Each rear wheel of a small robot hangs on an arm that also carries its hub motor and brake. Measure from the axle, at the face where the brake sits. The arm swings on a 16 mm axle, pressed into it 162.5 mm ahead. The damper's 12 mm pin, also pressed in, lies 58 mm ahead and 28 mm below; its head, 16 mm across, stands 2 mm proud on the outboard side.

The motor's carrier sits on the outboard side, with a 42 mm spigot and four M5 screws on a 56 mm circle. The brake takes three M4 on a 72 mm circle. The motor's 6 mm lead passes 43 mm behind the axle. The tyre, 180 mm in diameter, begins 19 mm outboard.

In a hard bump 430 N acts upward 44 mm outboard, and the damper answers with 800 N, 18 mm inboard. Twenty a year, ten for each side.

The tyre leaves 19 mm, so the arm is a 16 mm plate with 3 mm to spare. The head of the damper's pin takes 2 mm of that and runs 1 mm from the tyre, so the plate can't be thicker. Only at the pivot, beyond the tyre, does a 30 mm boss lengthen the press fit to 24 mm.

Wheel and damper pull on opposite sides of the plate and twist it with about 35 N m. Near the pivot it is some 31 mm deep with three 14 mm lightening holes. Even if the two strips beside a hole carried the twist alone, they would see about 60 MPa in shear, which 6061-T6 bears.

It is milled from solid. Pivot, 42 mm register and pin holes are finished in one set-up, since their alignment sets the wheel's. The second set-up sinks the carrier's screw heads 6 mm, so that the brake lies flat over them.

A second pin hole mirrors the first, so the arm turned over serves the other side. The plate ends 35 mm behind the axle and leaves the motor's lead free.

The model, in OpenSCAD:

```openscad
// Trailing arm. About the axle, its inboard face on z = 0; turned over, with the damper's pin in the other hole, it serves on the other side.

$fn = 96;

AXLE_X = 380;
TUBE = 20;
POST_X = 240;
STUD_D = 12;
HUB_PILOT = 42;
ARM_T = 16;
ARM_BOSS = 24;
ARM_PIN = [58, 28];
ARM_PIVOT_D = 16;
CARRIER_PCD = 56;
CARRIER_SINK = 6;
HOUSING_D = 25;
BRAKE_PCD = 72;
LEAD_R = 43;
PIVOT_X = POST_X - (TUBE + HOUSING_D) / 2;
SIDES = [-1, 1];
EPS = 0.01;
ARC_STEPS = 24;

function circle_of(diameter, count, start = 0) =
    [for (k = [0 : count - 1]) diameter / 2 * [cos(start + 360 * k / count), sin(start + 360 * k / count)]];

function unit(v) = v / norm(v);

function spot(p) = [p[0], p[1]];

// The points of an arc of radius r in a corner, from the ways back and on.
function corner_arc(at, r, back, on) =
    let (
        half = acos(back * on) / 2,
        centre = at + unit(back + on) * r / sin(half),
        start = at + back * r / tan(half) - centre,
        from = atan2(start[1], start[0]),
        sweep = sign(cross(on, back)) * (180 - 2 * half)
    )
    [for (k = [0 : ARC_STEPS])
        let (a = from + sweep * k / ARC_STEPS)
        centre + r * [cos(a), sin(a)]];

// A closed outline through corners [u, v, radius].
function outline(points) =
    let (n = len(points))
    [for (k = [0 : n - 1])
        let (
            at = spot(points[k]),
            back = unit(spot(points[(k + n - 1) % n]) - at),
            on = unit(spot(points[(k + 1) % n]) - at)
        )
        each corner_arc(at, points[k][2], back, on)];

// A polygon from its half on the side v > 0.
function twin_v(half) =
    concat(half, [for (k = [len(half) - 1 : -1 : 0]) [half[k][0], -half[k][1], half[k][2]]]);

module bosses(spots, d, low, high) {
    for (p = spots)
        translate([p[0], p[1], low])
            cylinder(d = d, h = high - low);
}

// Holes from a height low, out through the face at high.
module holes(spots, d, high) {
    bosses(spots, d, -EPS, high + EPS);
}

ORIGIN = [[0, 0]];
CARRIER_SCREWS = circle_of(CARRIER_PCD, 4, 45);
BRAKE_SCREWS = circle_of(BRAKE_PCD, 3, 60);
ARM_L = AXLE_X - PIVOT_X;
ARM_PINS = [for (s = SIDES) [-ARM_PIN[0], s * ARM_PIN[1]]];
ARM_BOSS_D = 30;
ARM_WINDOW = 22;
ARM_HOLES = [for (k = [0 : 2]) [-ARM_PIN[0] - 30 - 22 * k, 0]];
ARM_HOLE_D = 14;

eye = [[-ARM_L, 0]];
x = ARM_PINS[1][0];
y = ARM_PINS[1][1];

module arm() {
    difference() {
        union() {
            linear_extrude(height = ARM_T)
                polygon(outline(twin_v([
                    [LEAD_R - 8, 12, 12],
                    [28, 38, 10],
                    [8, 39, 10],
                    [-30, 29, 30],
                    [x + 4, y + 13, 12],
                    [x - 12, y + 9, 10],
                    [x - 20, 16, 20],
                    [-ARM_L - 16, 15.5, 14]
                ])));
            bosses(eye, ARM_BOSS_D, ARM_T - EPS, ARM_BOSS);
        }
        holes(eye, ARM_PIVOT_D, ARM_BOSS);
        holes(ORIGIN, HUB_PILOT, ARM_T);
        holes(ARM_PINS, STUD_D, ARM_T);
        holes([[x, 0]], ARM_WINDOW, ARM_T);
        holes(ARM_HOLES, ARM_HOLE_D, ARM_T);
        holes(BRAKE_SCREWS, 4, ARM_T);
        holes(CARRIER_SCREWS, 5.5, ARM_T);
        bosses(CARRIER_SCREWS, 10, -EPS, CARRIER_SINK);
    }
}

arm();
```
